Two forged pruner halves turn on this bolt through 40°, and the owner must be able to take up wear with household tools.

Take the plane where the halves rub as z = 0. Below it lies the blade half, 6 mm thick with an 8 mm bore, which swings on the bolt. Above it lies the hook half, also 6 mm thick and tapped M6 × 1, with a 90° countersink 7.8 mm wide at z = 0. An ISO 7040 M6 lock nut, up to 7 mm high, goes on top of the hook half. The bolt is set first, then held while the nut is tightened.

A hard twig near the pivot loads the joint sideways with 1,500 N. The blade may not rock, yet must swing freely. Expect rain and soil. Quantity: 100,000 a year.

With 1,500 N acting mid-way along the blade's bore, about 4.1 mm from the first engaged thread, the thread root sees 1,500 × 4.1 / 10.7 mm³ = 575 MPa. That asks for class 10.9, which yields at 940 MPa: 23MnB4 wire, cold headed, thread rolled, hardened and zinc plated.

The blade runs on a 7.9 mm shoulder, not on the thread. The shoulder ends 0.4 mm below the rubbing plane, so it stays clear of the hook half until 0.4 mm has worn away. The head can therefore be screwed down until only about 0.02 mm of end play is left, and again after wear.

Above the shoulder, 1 mm is left at the 5.35 mm rolling diameter, since a thread cannot be rolled right up to a step. The thread then runs to z = 14, through the hook half and the nut and at least 1 mm beyond. The head is a 13 mm hexagon, 3.5 mm high, which a common spanner fits.

The model, in FreeCAD:

```python
"""Pivot bolt. Hexagon head, shoulder for the blade half, thread for the hook half and the nut."""

import math

import FreeCAD as App
import Part
from FreeCAD import Vector

PLATE_T = 6  # at the pivot
THREAD_D, THREAD_PITCH, BOLT_TIP = 6, 1, 14  # ISO metric M6
BLANK_D = THREAD_D - 0.65 * THREAD_PITCH
CUP_D, CUP_DEPTH = 2.5, 0.4  # in the bolt's end
HEX_R, HEX_CHAMFER = 0.58, 0.07  # of the width across flats
BORE_D = 8
BORE_PLAY = 0.1
END_PLAY = 0.02
HEAD_AF, HEAD_H, HEAD_Z = 13, 3.5, -PLATE_T - END_PLAY
TAKE_UP = 0.4
SHOULDER_D, THREAD_FROM = BORE_D - BORE_PLAY, THREAD_PITCH - TAKE_UP


def hexagon(across, height):
    """A bolt's head or a nut, with its corners chamfered."""
    r = across / 2 / math.cos(math.pi / 6)
    corners = [Vector(r * math.cos(i * math.pi / 3), r * math.sin(i * math.pi / 3), 0) for i in range(6)]
    prism = Part.Face(Part.makePolygon(corners + corners[:1])).extrude(Vector(0, 0, height))
    disc = Part.makeCylinder(HEX_R * across, height)
    rims = [e for e in disc.Edges if isinstance(e.Curve, Part.Circle)]
    return disc.makeChamfer(HEX_CHAMFER * across, rims).common(prism)


part = hexagon(HEAD_AF, HEAD_H).translated(Vector(0, 0, HEAD_Z - HEAD_H))
for d, low, high in ((SHOULDER_D, HEAD_Z, -TAKE_UP), (BLANK_D, -TAKE_UP, THREAD_FROM),
                     (THREAD_D, THREAD_FROM, BOLT_TIP)):
    part = part.fuse(Part.makeCylinder(d / 2, high - low, Vector(0, 0, low)))

part = part.makeChamfer(0.6, [e for e in part.Edges if e.CenterOfMass.z > BOLT_TIP - 0.01])
cup = Part.makeCylinder(CUP_D / 2, CUP_DEPTH, Vector(0, 0, BOLT_TIP - CUP_DEPTH))

result = part.cut(cup)
Part.show(result)
```
